The left wall of a vacuum chamber needs one more stiffener, low down on the outside. It ties together two horizontal ribs that already cross the back and the front, so that the three act as a frame.

Measure y from the chamber's front face and z from the bench. The wall is 6 mm stainless 304. The rear rib is a 50 mm square tube centred at z 262; its near face is at y 740. The front rib, of the same section, is centred at z 375 with its near face at y 0. Both project 50 mm beyond the wall, and your part fills the space between them, meeting each on its centre.

Vacuum loads it toward the chamber with about 30 N per mm over the 740 mm. Everything is welded. 150 a year.

The two ribs differ by 113 mm in height over 740, so this one slopes at 8.7 degrees and is 749 mm long on its centreline. Both ends meet upright faces. The two cuts are therefore parallel, and one saw setting does both.

I use the ribs' own section, 50 x 50 mm, so the outer faces come flush. The material is 304, like the wall. With a 5 mm wall the tube alone has a section modulus of 11,200 mm³. As a beam on two supports it carries 30 x 740² / 8 = 2.05 kN m at about 185 MPa. That is under the 210 of 304, before counting the wall plate or the stiffness of the end joints.

The neighbours close both ends, so a 3 mm vent in the middle of the lower face releases the air while it is welded.

CAD program (build123d, mm):

```python
"""Lower side rib, drawn level along x.

The origin is the middle of its rear end, at y 740 and z 262 on the chamber.
x runs toward the front rib, and in place it rises at 8.7 degrees.
"""

from math import atan2, cos, degrees, radians, tan
from build123d import *

LENGTH = 1120
DEPTH = 740
RIB, RIB_R = 50, 8  # square tube for ribs and skids
RIB_WALL, RIB_CAP = 5, 3
VENT = 3  # lets the air out while the rib's ends are welded shut
ROOF_RIB_L = 650
BACK_RIB_Z, FRONT_RIB_Z, SIDE_RIB_Z = (262, 508, 742), 375, 678
SIDE_RIB_Y = 42  # where the upper side ribs end
UPPER_RISE = degrees(atan2(SIDE_RIB_Z - BACK_RIB_Z[1], DEPTH - SIDE_RIB_Y))
LOWER_RISE = degrees(atan2(FRONT_RIB_Z - BACK_RIB_Z[0], DEPTH))
UPPER_RIB_L = (DEPTH - SIDE_RIB_Y) / cos(radians(UPPER_RISE)) - RIB_CAP
LOWER_RIB_L = DEPTH / cos(radians(LOWER_RISE))
CUT = Mode.SUBTRACT
RIBS = {"skid": (DEPTH - 2 * RIB_CAP, 0, 0), "roof": (ROOF_RIB_L - 2 * RIB_CAP, 0, 0),
        "high": (LENGTH - 2 * RIB_CAP, 0, 0), "middle": (LENGTH + 2 * RIB - 2 * RIB_CAP, 0, 0),
        "low": (LENGTH + RIB - 2 * RIB_CAP, 0, 0),
        "upper": (UPPER_RIB_L, UPPER_RISE, 0), "lower": (LOWER_RIB_L, LOWER_RISE, LOWER_RISE)}
kind = "lower"

length, start, end = RIBS[kind]
with BuildPart() as tube:
    with BuildSketch(Plane.YZ.offset(-RIB)):
        RectangleRounded(RIB, RIB, RIB_R)
        RectangleRounded(RIB - 2 * RIB_WALL, RIB - 2 * RIB_WALL, RIB_R - RIB_WALL, mode=CUT)
    extrude(amount=length + 2 * RIB)
    split(bisect_by=Plane((0, 0, 0), z_dir=(1, 0, -tan(radians(start)))))
    split(bisect_by=Plane((length, 0, 0), z_dir=(-1, 0, tan(radians(end)))))
    with Locations((length / 2, 0, -RIB / 2)):
        Cylinder(VENT / 2, 3 * RIB_WALL, mode=CUT)

result = tube.part
```
